One crank serves both shafts of a two-speed sausage stuffer. This part slips onto a shaft's end by hand and carries the crank's bar.

Distances are outward from the shaft's shoulder:
- Shaft end: 11.9 mm square, 16 mm long, corners rounded to 14.95 mm diameter. The shoulder is 14.95 mm round.
- The other shaft is parallel, 40 mm away, also 14.95 mm.
- Bar: 10 mm round steel, coaxial with the shaft, permanently joined. Its inner end lies at 19 mm.
- Load: up to 100 N on the grip at 160 mm radius; the hand's middle is 161 mm out.
- It is changed over several times per batch, with greasy hands, and washed.
- 3,000 a year.

The torque is 100 × 0.16 = 16 N m. A 12 mm square hole gives 0.1 mm of play on the shaft, so it slips on easily. Its corners measure 17 mm across, and a 20 mm body leaves 1.5 mm of wall there. That also stays far from the neighbouring shaft.

The socket is turned from 304 bar and the square is broached. A 12.5 mm pilot goes 19 mm deep while the square stops at 16.5 mm, so the broach has 2.5 mm for its chips. The shaft's end, at 16 mm, does not bottom.

Beyond the pilot a 10 mm hole takes the last 8 mm of the bar, up to the outer end at 27 mm. There the body tapers to 14 mm, which leaves a 2 mm step for a fillet weld round the bar. With a 1.4 mm throat, the torque puts about 73 MPa into it. The bending, 100 × 0.134 = 13.4 N m, would add 122 MPa if the weld took it alone; the 8 mm of bar in the hole shares it.

The part in CadQuery (millimetres):

```python
"""Crank socket."""

import cadquery as cq

SOCKET_D, SOCKET_L, SOCKET_CONE, SOCKET_TIP_D = 20, 27, 7, 14  # a 2 mm fillet weld on the tip runs the cone out to the bar
SOCKET_SQUARE, SOCKET_DEEP, SOCKET_PILOT = 12, 16.5, (12.5, 19)
BAR_D = 10


def turned(*points):
    """A solid of revolution about z from (radius, height) corners."""
    return cq.Workplane("XZ").polyline(points).close().revolve(360, (0, 0, 0), (0, 1, 0))


bore = cq.Workplane("XY").circle(BAR_D / 2).extrude(SOCKET_L)
pilot = cq.Workplane("XY").circle(SOCKET_PILOT[0] / 2).extrude(SOCKET_PILOT[1])
square = cq.Workplane("XY").rect(SOCKET_SQUARE, SOCKET_SQUARE).extrude(SOCKET_DEEP)

socket = (
    turned((0, 0), (SOCKET_D / 2 - 0.5, 0), (SOCKET_D / 2, 0.5), (SOCKET_D / 2, SOCKET_L - SOCKET_CONE), (SOCKET_TIP_D / 2, SOCKET_L), (0, SOCKET_L))
    .cut(bore)
    .cut(pilot)
    .cut(square)
)

result = socket
```
